- A moving eye for a robot's face, with a camera looking out of its pupil. One part must fit both the left and the right eye; four a year.
- Datum: the eye's centre.
- Pivot: an upright shoulder screw, 4 mm diameter and 6 mm long, stands on a plate 14.5 mm below the centre. Its head is 7 mm across and is driven from above.
- Motion: 31.5 degrees to each side, with free running and little play.
- An eyelid passes over it, with an inner radius of 19.5 mm.
- Drive: a ball stud on a 2.2 mm thread-forming screw, 10 mm from the pivot towards the nose. The stud's foot bears 7.3 mm below the centre.
- Camera: barrel 12 mm across and 12 mm long, front end 16.6 mm ahead of the centre, then a lens just under 10 mm across. Its lead leaves behind.
- Load: a small servo, at most 0.18 N m.

Only the front of the eye shows, so the part is a ball of 18.7 mm radius, 0.8 mm inside the lid, cut flat below, above and 5 mm behind its centre. The open back lets the camera in and its lead out.

Sintered PA12 forms the hollow, the pupil and the odd cuts without a tool, which four a year couldn't repay. Printed bores come out rough, so the pivot bore is drilled to 4.1 mm afterwards. Between plate and screw head the floor is 5.6 mm thick on a 6 mm shoulder, which leaves 0.4 mm of end play in all.

The camera enters a 12.5 mm bore from behind, stops against a lip round the 10.5 mm pupil and is glued there. Sintered bores stray by about 0.3 mm, so in a 12.2 mm bore and a 10 mm pupil, with only 0.2 mm of room for the barrel and about 0.1 mm for the lens, it could jam. Now they have 0.5 mm and about 0.6 mm. A slot in the top lets a driver reach the pivot screw.

There is a screw hole 10 mm to each side of the pivot. Only the one towards the nose is used, so the same part serves both eyes. The visible ball is painted.

The model, in build123d:

```python
"""Eyeball."""

import math
from build123d import *

PLATE = 4.76
PILOT = {2.2: 1.8, 2.9: 2.3}  # for thread-forming screws
SKIN = 2
EYE_GAP = 0.8
EYE_CRANK = 10
PIVOT_BORE = 4.1  # eyes and lids are drilled after printing, for 4 mm shoulders
PUPIL = 10.5  # round a lens just under 10
CAMERA = (12, 12)
LID_R = (19.5, 20.9)
EYE_R = LID_R[0] - EYE_GAP
HEAD_PLATE_TOP = -14.5
HEAD_PLATE_Z = HEAD_PLATE_TOP - PLATE
MICRO = dict(l=22.8, w=12.2, lugs=32.3, along=27.8, across=0, hole=2.3, up=6.8, down=15.9, collar=(11.6, 4), spline=(4.8, 3), screw=2, horn=14.5)
LUG_T = 2.5
EYE_FLOOR = HEAD_PLATE_Z - LUG_T + MICRO["horn"]
CUT, KEEP = Mode.SUBTRACT, Mode.INTERSECT
SIDES = (1, -1)
Y = Vector(0, 1, 0)
Z = Vector(0, 0, 1)


def at(point, way=Z, x=None):
    """A place whose z axis points along way."""
    return Plane(origin=tuple(point), x_dir=x, z_dir=way).location


def corners(points):
    """For each corner (x, y[, radius]) of a closed outline: its point, radius, the ways in and out, and the angle that it turns to the left."""
    spots = [Vector(p[0], p[1]) for p in points]
    for k, p in enumerate(points):
        a, b = (spots[k] - spots[k - 1]).normalized(), (spots[(k + 1) % len(spots)] - spots[k]).normalized()
        yield spots[k], p[2] if len(p) > 2 else 0, a, b, math.atan2(a.cross(b).Z, a.dot(b))


def outline(points):
    """A face of lines and arcs through corners (x, y[, radius])."""
    ends, edges = [], []
    for p, r, a, b, turn in corners(points):
        reach = r * math.tan(abs(turn) / 2)
        ends.append((p - a * reach, p + b * reach))
        if reach > 1e-6:
            edges.append(Edge.make_tangent_arc(ends[-1][0], a, ends[-1][1]))
    edges += [Edge.make_line(u[1], v[0]) for u, v in zip(ends, ends[1:] + ends[:1]) if (u[1] - v[0]).length > 1e-6]
    face = Face(Wire(edges))
    return face if face.normal_at().Z > 0 else -face


def oblong(x0, x1, y0, y1, r=0):
    return [(x0, y0, r), (x1, y0, r), (x1, y1, r), (x0, y1, r)]


def prism(face, start, end, plane=Plane.XY):
    """The face, laid in the plane and extruded from start to end along its normal."""
    return Solid.extrude(plane.offset(start) * face, plane.z_dir * (end - start))


def turned(points):
    """The solid of revolution about z of corners (r, z[, radius])."""
    return Solid.revolve(Plane.XZ * outline(points), 360, Axis.Z)


def rod(d, start, way, length):
    return Solid.make_cylinder(d / 2, length, Plane(origin=tuple(start), z_dir=way))


def drilled(holes):
    """The rooms of holes, each a dict: at, along, d, depth; tap and tap_depth; countersink; ream. A thread is drawn at its major diameter."""
    rooms = []
    for h in holes:
        core = h.get("ream", h["d"]) / 2
        side = [(h["tap"] / 2, 0), (h["tap"] / 2, h["tap_depth"]), (core, h["tap_depth"])] if "tap" in h else [(core, 0)]
        if "countersink" in h:
            side = [(h["countersink"] / 2, 0), (core, h["countersink"] / 2 - core)]
        rooms.append(at(h["at"], h["along"]) * turned([(0, 0), *side, (core, h["depth"]), (0, h["depth"] + 0.6 * core)]))
    return rooms


def plain(start, way, d, deep, **more):
    return dict(at=tuple(start), along=tuple(way), d=d, depth=deep, **more)


def ball(r):
    return Solid.make_sphere(r, Plane(origin=(0, 0, 0), x_dir=(0, 1, 0), z_dir=(1, 0, 0)))


def eye_holes():
    return [plain((0, 0, HEAD_PLATE_TOP + 0.2), Z, PIVOT_BORE, 6, countersink=PIVOT_BORE + 0.6)]


with BuildPart() as eye:
    add(ball(EYE_R))
    add(Solid.make_box(40, 25, 29.3, Plane((-20, -20, HEAD_PLATE_TOP + 0.2))), mode=KEEP)
    add(ball(EYE_R - SKIN) & Solid.make_box(40, 20, 30, Plane((-20, -5.5, EYE_FLOOR))), mode=CUT)
    add(prism(outline(oblong(-EYE_CRANK - 3, EYE_CRANK + 3, -3.5, 8)), 4, 20), mode=CUT)  # way for the screwdriver
    add([rod(PUPIL, (0, 0, 0), -Y, 20), rod(CAMERA[0] + 0.5, (0, 0, 0), -Y, CAMERA[1] + 4.6)], mode=CUT)  # sintered bores stray by about 0.3
    add([rod(7.6, (0, 0, HEAD_PLATE_TOP + 5.8), Z, 3), *drilled(eye_holes())], mode=CUT)
    add([rod(PILOT[2.2], (s * EYE_CRANK, 0, EYE_FLOOR), -Z, 8) for s in SIDES], mode=CUT)

result = eye.part
```
